- Joins a toy drone's propeller to its steel rotor shaft, and lets the propeller be changed with one screw.
- Datum: top face of the fixed upper bronze bush, 5 mm across. The end of the nylon tube that holds it, 6.8 mm across, lies flush with it.
- Shaft: 1.96 mm up to a step 0.2 mm above the datum, then a 1.85 mm stem with a knurl 1.95 mm across and 3.5 mm long, ending 8.4 mm above the datum. The sleeve goes on from above, last.
- At rest the rotor's weight settles on the bush; 0.2 mm of play is wanted there.
- Propeller socket: from 2.5 to 15.3 mm above the datum. At its top it is 4.74 mm round with flats 4.04 mm apart, and every side widens downward by 0.6°.
- Propeller screw: 2 mm thread-forming, its tip 10.5 mm above the datum.
- Torque 6.3 mN·m, pull 0.55 N upward, up to 4,950 rpm in either sense; lightly loaded, up to 6,000 rpm.
- 400,000 a year.

It has to slide on bronze, grip steel and hold a formed thread. Acetal does all three, and 400,000 a year makes it a moulding.

The foot is a collar 5.7 mm across and 1.5 mm high, which rests on the bush when the rotor stands still. Its rim reaches 0.35 mm past the bush and may touch the nylon tube, on which acetal slides too. Above it the stem follows the socket, 4.7 mm round and 4.0 mm over the flats at the top, 0.04 mm smaller all the way down. The flats take the torque, so the screw only holds the propeller down and can be right-handed for both senses.

The lower bore is 1.90 mm: it clears the 1.85 mm stem by 0.05 mm and is a press on the 1.95 mm knurl alone. It ends in a shoulder 0.6 mm above the shaft, so the shaft never bottoms and the end play can be set while pressing. Above the shoulder a 1.5 to 1.6 mm pilot takes the screw. Both bores have lead-ins; the lower one lets the shaft's 1.96 mm step in by 0.27 mm.

A bore that also grips the plain stem is too tight. At 1.75 mm the stem would stretch it by 0.1/1.75 = 5.7%, by the elastic sum a hoop stress of about 120 MPa, and the knurl by up to 0.2/1.75 = 11.4%. Acetal yields at about 65 MPa, so the sleeve could split and let the propeller go. At 1.80 mm the knurl would still stretch it by up to 0.15/1.80 = 8.3%. At 1.90 mm only the knurl grips: that gives at most 0.05/1.90 = 2.6% and about 57 MPa, which eases with time. At a friction of 0.2 the knurl holds about 170 mN·m when new, and a quarter of that is still over six times the 6.3 mN·m.

CAD program (build123d, mm):

```python
"""Drive sleeve. Pressed on the shaft's upper knurl against a feeler, which sets the end play; its flats key the propeller, and it takes the screw. The datum, the upper bush's top face, is at z = 15; the foot is drawn 0.2 above it."""

from math import radians, tan
from build123d import *

CORE_DRAFT = 0.6
PROP_SCREW_D = 2
TUBE_TOP = 15
SHAFT_Z = -7.6
SHAFT_L = 31
KNURL_D = 1.95  # across the knurl on the shaft's 1.85 stem; it passes the bushes
KNURL_GRIP = 0.05
END_PLAY = 0.2
LEAD_IN = 0.3
SLEEVE_BORE = KNURL_D - KNURL_GRIP  # clears the plain stem: only the knurl grips, and the acetal stays below yield
SLEEVE_Z, SLEEVE_D, SLEEVE_FLATS, SLEEVE_COLLAR = TUBE_TOP + END_PLAY, 4.7, 4, 1.5
SLEEVE_STEP = SHAFT_Z + SHAFT_L + 0.6
PROP_TOP = 35
SCREW_WELL = 3.5
HUB_FLOOR = 1.2
SLEEVE_TOP = PROP_TOP - SCREW_WELL - HUB_FLOOR
UP = (Align.CENTER, Align.CENTER, Align.MIN)
CUT = Mode.SUBTRACT


def post(d, tip, root, mode=Mode.ADD, draft=CORE_DRAFT):
    """A drafted round post or hole along z: d across at the height tip, wider toward the height root."""
    radii = (d / 2, d / 2 + abs(root - tip) * tan(radians(draft)))
    with Locations((0, 0, min(tip, root))):
        Cone(*(radii if tip < root else radii[::-1]), abs(root - tip), align=UP, mode=mode)


def turned(outline, mode=Mode.ADD):
    """Revolves an outline of (radius, height) about z."""
    with BuildSketch(Plane.XZ) as section:
        Polygon(*outline, align=None)
    add(Solid.revolve(section.sketch.face(), 360, Axis.Z), mode=mode)


def keyed_stem(play, foot, mode):
    """The sleeve's stem with its two flats, or with play the propeller's socket for it."""
    ends = []
    for z in (SLEEVE_TOP, foot):
        more = play + 2 * (SLEEVE_TOP - z) * tan(radians(CORE_DRAFT))
        with BuildSketch() as end:
            Circle((SLEEVE_D + more) / 2)
            Rectangle(SLEEVE_FLATS + more, 2 * SLEEVE_D, mode=Mode.INTERSECT)
        ends.append(end.wire().moved(Pos(0, 0, z)))
    add(Solid.make_loft(ends, ruled=True), mode=mode)


pilot = 0.8 * PROP_SCREW_D / 2
with BuildPart() as sleeve:
    post(SLEEVE_D + 1, SLEEVE_Z + SLEEVE_COLLAR, SLEEVE_Z)
    keyed_stem(0, SLEEVE_Z + SLEEVE_COLLAR, Mode.ADD)
    turned([(0, SLEEVE_Z), (SLEEVE_BORE / 2 + LEAD_IN, SLEEVE_Z), (SLEEVE_BORE / 2, SLEEVE_Z + LEAD_IN), (SLEEVE_BORE / 2, SLEEVE_STEP), (pilot - 0.05, SLEEVE_STEP),
            (pilot, SLEEVE_TOP - LEAD_IN), (pilot + LEAD_IN, SLEEVE_TOP), (0, SLEEVE_TOP)], CUT)

result = sleeve.part
```
